- Hidden ballast and backbone of a wall or table light: at least 0.55 kg.
- Datum: wall plane, base axis, y toward the loop.
- Thin shell in front: inside 34.2 mm from the wall at the centre, 17 at radius 45, 13.4 at 58.
- Centre: 10 mm tube, drawn by a nut 16 mm across flats on an 18 mm toothed washer. Another lies under the shell. 2.5 mm pin at y = 11.2.
- Loop's tail: 20 mm wide, front face 5 mm from the wall, two M3 screws at (±5, 66.5). It holds up 86 N and pulls 39 N toward the wall.
- Backing disc: seats 4 mm from the wall, four M3 screws at radius 66.5, 30° from the x axis.
- Flex enters at (0, −33). Its grip, 6.7 mm high: M3 screws at (27.5, 0) and (42.5, 0). Clip M3 at (24, 15.5); earth M4 at (0, 35).
- 1,000 a year.

Grey iron is the cheapest way to put mass in this space, and it takes tapped threads. About 85 cm³ gives 0.6 kg. It is sand-cast, milled on its seats, drilled, tapped and painted, with the earthing places masked.

The middle is a 4.5 mm web, its back 11 mm from the wall. That leaves 7 mm above the backing disc for the 6.7 mm grip. A hub rises to the shell, and the nut's seat is sunk to 29 mm from the wall, so nut and tube end stay inside. Between seat and shell stand 5.2 mm of iron, less 1 mm for the front washer's recess.

The outer ring, 62 to 71 mm in radius, gives the M3 screws 4 to 5 mm of thread. A flat cut across it seats the loop's tail. The flex passes a 16 mm window with a countersunk edge. The front stays over 1 mm clear of the shell outside the hub.

The part in CadQuery (millimetres):

```python
"""Weight."""

from math import cos, radians, sin
import cadquery as cq

DOME_H = 35
SHELL_T = 0.8
FELT_T = 1
BACKING_T = 3
BACK = FELT_T + BACKING_T
TUBE_HOLE = 10.5
PIN_HOLE = 2.6
FOOT_PIN_R = 11.2
LOCK_T = 1
LOCK_SEAT_D = 18.5
WEIGHT_R, WEIGHT_RING_R, HUB_R, HUB_TOP, NUT_SEAT = 71, 62, 16, DOME_H - SHELL_T, 29
WEB, WEB_T, WEB_R, WEB_W, NUT_SEAT_R, FACED = 11, 4.5, 35, 22, 12.5, 1.5
WEIGHT_FRONT = [(HUB_R, HUB_TOP), (27, WEB + WEB_T, 4), (43, WEB + WEB_T, 10), (WEIGHT_R - 0.3, 9, 2), (WEIGHT_R, BACK)]
WEIGHT_BACK = [(WEIGHT_RING_R, BACK), (WEIGHT_RING_R - 1, 7.2, 3), (WEB_R + WEB_W / 2, WEB - FACED), (WEB_R + WEB_W / 2, WEB), (WEB_R - WEB_W / 2, WEB),
               (NUT_SEAT_R + 0.5, NUT_SEAT - FACED), (NUT_SEAT_R, NUT_SEAT - FACED), (NUT_SEAT_R, NUT_SEAT)]
SCREW_R = 66.5
M3 = 3
M4 = 4
LOOP_SCREWS = [(-5, SCREW_R), (5, SCREW_R)]
BACKING_SCREWS = [(SCREW_R * cos(radians(a)), SCREW_R * sin(radians(a))) for a in (30, 150, 210, 330)]
CLAMP_PITCH = 15
CLIP_AT = (24, 22)
CLIP_TAB = 6.5
CLAMP_SCREWS, CLIP_SCREW = [(WEB_R - CLAMP_PITCH / 2, 0), (WEB_R + CLAMP_PITCH / 2, 0)], (CLIP_AT[0], CLIP_AT[1] - CLIP_TAB)
EARTH_AT, CORD_WINDOW_AT, CORD_WINDOW_D, WINDOW_EDGE = (0, WEB_R), (0, -33), 16, 0.8
LOOP_W = 20
TAIL_L, TAIL_T, TAIL_PLAY = 22, 4, 0.4
TAIL_TOP, NOTCH_W = FELT_T + TAIL_T, LOOP_W + 2 * TAIL_PLAY


def profile(corners):
    """A face through the corners, rounded where they give a radius."""
    points = [c[:2] for c in corners]
    sketch = cq.Sketch().polygon([*points, points[0]])
    for c in corners:
        if len(c) > 2:
            corner = cq.selectors.NearestToPointSelector((c[0], c[1], 0))
            sketch = sketch.reset().vertices(corner).fillet(c[2])
    return sketch.reset()


def turned(corners):
    return cq.Workplane("XZ").placeSketch(profile(corners)).revolve(360, (0, 0, 0), (0, 1, 0))


top = cq.Workplane("XY", origin=(0, 0, HUB_TOP))
web_back = cq.Workplane(cq.Plane(origin=(*CORD_WINDOW_AT, WEB), xDir=(1, 0, 0), normal=(0, 0, -1)))

# seat for the loop's tail
notch = cq.Workplane("XY", origin=(0, SCREW_R, 0)).box(NOTCH_W, TAIL_L, TAIL_TOP, centered=(True, True, False))

weight = turned([(0, HUB_TOP), *WEIGHT_FRONT, *WEIGHT_BACK, (0, NUT_SEAT)])
weight = weight.copyWorkplane(top).pushPoints([(0, 0)]).cboreHole(TUBE_HOLE, LOCK_SEAT_D, LOCK_T)
weight = weight.copyWorkplane(top).pushPoints([(0, FOOT_PIN_R)]).hole(PIN_HOLE)
weight = weight.copyWorkplane(web_back).pushPoints([(0, 0)]).cskHole(CORD_WINDOW_D, CORD_WINDOW_D + 2 * WINDOW_EDGE, 90)
weight = weight.cut(notch)
weight = (
    weight.copyWorkplane(top)
    .pushPoints([*LOOP_SCREWS, *BACKING_SCREWS, *CLAMP_SCREWS, CLIP_SCREW])
    .hole(M3)
)
weight = weight.copyWorkplane(top).pushPoints([EARTH_AT]).hole(M4)

result = weight
```
